This panel closes the rear of a server above its motherboard deck. Datum: middle of the deck's top, at the supplies' rear faces (y to the rear, z up, mm).
- Supplies, 73.5 x 40, slide out along the deck at x -164.5 and -79.5, from sleeves 74.1 x 40.5 inside that end at y -1.1.
- Ports, bottoms at z 6, as centre/width/height: 66/33/13, 96/17/8, and 117, 138, 159, 180, each 17/14.
- Four card cages drop in from above, rear faces at y -1.1. Each has a 1 mm flange pointing rearwards, left face at x -208.6, -123.6 (from z 48.6 up), -34.4, 92.6 (from z 22.1 up). Its bend has an inside radius of 1 mm, on the right; the cards' brackets are screwed to its left face by 0.8 mm tabs, which pass through the panel with it. Card openings lie 8 to 67 mm right of the first two, z 55.5-67.5, and 8 to 108 mm right of the others, z 23-75.6.
- Cage tops rest at z 81.8 on M2.5 screws, y 5.8, x -194.5, -144.5, -109.5, -59.5, 20.5, 70.5, 147.5, 197.5; about 10 N a cage.
- Rivets, 3 mm, y 5.8: deck, x -122, -20, 90, 195; side walls (inner faces x ±215.7), z 25.5, 53.5.
- Cover's rear skirt: y 11.4.
- 4,000 yearly.

Almost every opening is set by something that passes through it, so the work is in the edges. The panel is 1.0 mm galvanised steel, turret punched and bent.

All flanges turn rearwards and end at y 10.8, 0.6 mm short of the cover's skirt. The front face stays flat for the cages to stand against. The foot is riveted to the deck and the ends to the side walls. At the top, a separate flange for each cage carries its screws in extruded M2.5 collars, because 1 mm of sheet holds too few threads.

A 3.4 mm slit, open at the top, takes each cage's 1 mm flange, the 0.8 mm bracket tabs on its left and the bend at its root. The cage can then be lowered straight in, with 0.4 mm of play beside the tabs and 0.6 mm beside the bend.

The supply openings are 74.5 mm wide and cut through the foot as well, so a supply slides out along the deck without meeting an edge. Two rows of 4 mm square vents fill the space near the middle.

CAD program (FreeCAD, mm):

```python
"""Rear panel. Supply sleeves and card cages lie against it; each cage's flange drops into a slit.

The origin is the middle of the server's underside, at the face of its front trays. The brief's datum lies at y 785.6, z 92.5 here.
"""

import math

import FreeCAD as App
import Part
from FreeCAD import Vector

WIDTH, DEPTH, HEIGHT, T = 433.4, 798, 176.5, 1.0
SIDE, ROOF = WIDTH / 2, HEIGHT - T
NOTCH_Z = 108
JOGGLE = (159.5, 164.4)
VENT, VENT_PITCH = 4, 5.2
END_PLAY = 0.6
RIVET = (4.4, 3.1)
STANDOFF_H = 5
COLLAR_H = 1.0
FRONT_ROWS = 6
REAR_ROWS = 3
BAY_H = 28
DECK_Z = ROOF - (FRONT_ROWS - REAR_ROWS) * BAY_H
DECK_TOP, SLOT_Y = DECK_Z + T, 783.5  # the brackets of the cards lie against SLOT_Y
PANEL_Y, PANEL_END, PANEL_SEAT_Y = SLOT_Y + 2 * T + 0.1, DEPTH - T - END_PLAY, 791.4
PSU_W = 73.5
PSU_H = 40
PSUS_X = (-164.5, -79.5)
SLEEVE_X = PSU_W / 2 + 0.3
SLEEVE_H = PSU_H + 0.5
PANEL_RIVETS_Z, PANEL_RIVETS_X, PANEL_FLANGE_Z = (118, 146), (sum(PSUS_X) / 2, -20, 90, 195), 174.3
PORTS = {"VGA": (66, 33, 13), "USB": (96, 17, 8),  # x, width, height
         "LAN1": (117, 17, 14), "LAN2": (138, 17, 14), "MGMT": (159, 17, 14), "COM": (180, 17, 14)}
OCP_X = 6
CAGES_X = {"low": (-129.5, -44.5), "full": (85.5, 212.5)}
SLOT_L = {"low": 79.2, "full": 120}
SLOT_PITCH = 20.32
TIP_PAST = 11.7
SLOT_HAND = {"low": -1, "full": 1}
SLOT_TAB = (-6.4, 12.4)
SLOTS_Z = {"low": [154], "full": [121.5 + SLOT_PITCH * i for i in range(3)]}
RISER_T = 1.6
RISER_GAP = 10
BOARD_Z = DECK_Z + STANDOFF_H
BOARD_T = 2
BOARD_TOP = BOARD_Z + BOARD_T
CAGE_SEATS_X = (-15, -65)
CAGES = [(kind, x) for kind, xs in CAGES_X.items() for x in xs]


def block(x0, x1, y0, y1, z0, z1):
    return Part.makeBox(x1 - x0, y1 - y0, z1 - z0, Vector(x0, y0, z0))


def rounded_block(x, y, z0, z1, radius):
    """Block from -x to x, with its upright edges at y rounded."""
    solid = block(-x, x, y, PANEL_END, z0, z1)
    edges = [
        e for e in solid.Edges
        if all(abs(v.Y - y) < 1e-6 for v in e.Vertexes)
        and abs(e.Vertexes[0].Z - e.Vertexes[1].Z) > 1e-6
    ]
    return solid.makeFillet(radius, edges)


def opening(x0, x1, z0, z1):
    """Tool for a rectangular opening, as deep as the panel."""
    return block(x0, x1, SLOT_Y, DEPTH, z0, z1)


def flange(x0, x1, z, web_z):
    """Flange with its outer face at z, bent from a web that reaches to web_z."""
    s = 1 if web_z > z else -1
    bend = Vector(x0, PANEL_Y + T, z + s * 2 * T)  # centre of the bend
    to_corner = Vector(0, -math.sqrt(0.5), -s * math.sqrt(0.5))

    web = Part.makePolygon([
        Vector(x0, PANEL_Y, web_z),
        Vector(x0, PANEL_Y - T, web_z),
        Vector(x0, PANEL_Y - T, bend.z),
    ])
    outer = Part.Arc(
        Vector(x0, PANEL_Y - T, bend.z),
        bend + to_corner * (2 * T),
        Vector(x0, bend.y, z),
    ).toShape()
    lip = Part.makePolygon([
        Vector(x0, bend.y, z),
        Vector(x0, PANEL_END, z),
        Vector(x0, PANEL_END, z + s * T),
        Vector(x0, bend.y, z + s * T),
    ])
    inner = Part.Arc(
        Vector(x0, bend.y, z + s * T),
        bend + to_corner * T,
        Vector(x0, PANEL_Y, bend.z),
    ).toShape()
    back = Part.makeLine(Vector(x0, PANEL_Y, bend.z), Vector(x0, PANEL_Y, web_z))
    return Part.Face(Part.Wire([web, outer, lip, inner, back])).extrude(Vector(x1 - x0, 0, 0))


def slot_x(kind):
    """Face of the flange to which the brackets are screwed."""
    return TIP_PAST - RISER_GAP - RISER_T - SLOT_L[kind]


def slot_tab(kind):
    return sorted(SLOT_HAND[kind] * z for z in SLOT_TAB)


# Wall with its side flanges
x, z0, z1 = SIDE - T, NOTCH_Z + 3, JOGGLE[0] - 6
panel = rounded_block(x, PANEL_Y - T, z0, z1, 2 * T)
panel = panel.cut(rounded_block(x - T, PANEL_Y, z0, z1, T))
panel = panel.fuse(block(3 - SIDE, SIDE - 3, PANEL_Y - T, PANEL_Y, DECK_TOP + 3, PANEL_FLANGE_Z - 2.5))

# Foot
panel = panel.fuse(flange(4 - SIDE, SIDE - 4, DECK_TOP, DECK_TOP + 5))

# Top flanges, slot windows and slits for the cages
for kind, u in CAGES:
    low = SLOTS_Z[kind][0]
    left = u + slot_x(kind)
    panel = panel.fuse(flange(left + 5, u - 1, PANEL_FLANGE_Z, PANEL_FLANGE_Z - T / 2 - 5))
    panel = panel.cut(opening(left + 8, u - 12, low - 6, SLOTS_Z[kind][-1] + 6))
    panel = panel.cut(opening(left - 1.2, left + 2.2, low + slot_tab(kind)[0] - 1, HEIGHT))

# Rivet holes in the side flanges
for z in PANEL_RIVETS_Z:
    panel = panel.cut(Part.makeCylinder(RIVET[1] / 2, WIDTH, Vector(-SIDE, PANEL_SEAT_Y, z), Vector(1, 0, 0)))

# Openings for the power supplies, ports and vents
for u in PSUS_X:
    panel = panel.cut(opening(u - SLEEVE_X - 0.2, u + SLEEVE_X + 0.2, DECK_Z, DECK_TOP + SLEEVE_H + 0.2))
for u, w, h in PORTS.values():
    panel = panel.cut(opening(u - w / 2, u + w / 2, BOARD_TOP, BOARD_TOP + h))
vents = []
for i in range(13):
    for j in range(2):
        u = OCP_X + (i - 6) * VENT_PITCH
        z = BOARD_TOP + 6 + (j - 0.5) * VENT_PITCH
        vents.append(opening(u - VENT / 2, u + VENT / 2, z - VENT / 2, z + VENT / 2))
panel = panel.cut(vents)

# Countersunk rivet holes in the foot
for u in PANEL_RIVETS_X:
    top = Vector(u, PANEL_SEAT_Y, DECK_TOP + T)
    panel = panel.cut(Part.makeCylinder(RIVET[1] / 2, T, top, Vector(0, 0, -1)))
    panel = panel.cut(Part.makeCone(RIVET[0] / 2, 0, RIVET[0] / 2, top, Vector(0, 0, -1)))

# Extruded, tapped collars under the top flanges
for _, u in CAGES:
    for dx in CAGE_SEATS_X:
        base = Vector(u + dx, PANEL_SEAT_Y, PANEL_FLANGE_Z - T - COLLAR_H)
        panel = panel.fuse(Part.makeCylinder((2.5 + T) / 2, COLLAR_H, base))
        panel = panel.cut(Part.makeCylinder(2.5 / 2, COLLAR_H + T, base))

result = panel.removeSplitter()
Part.show(result)
```
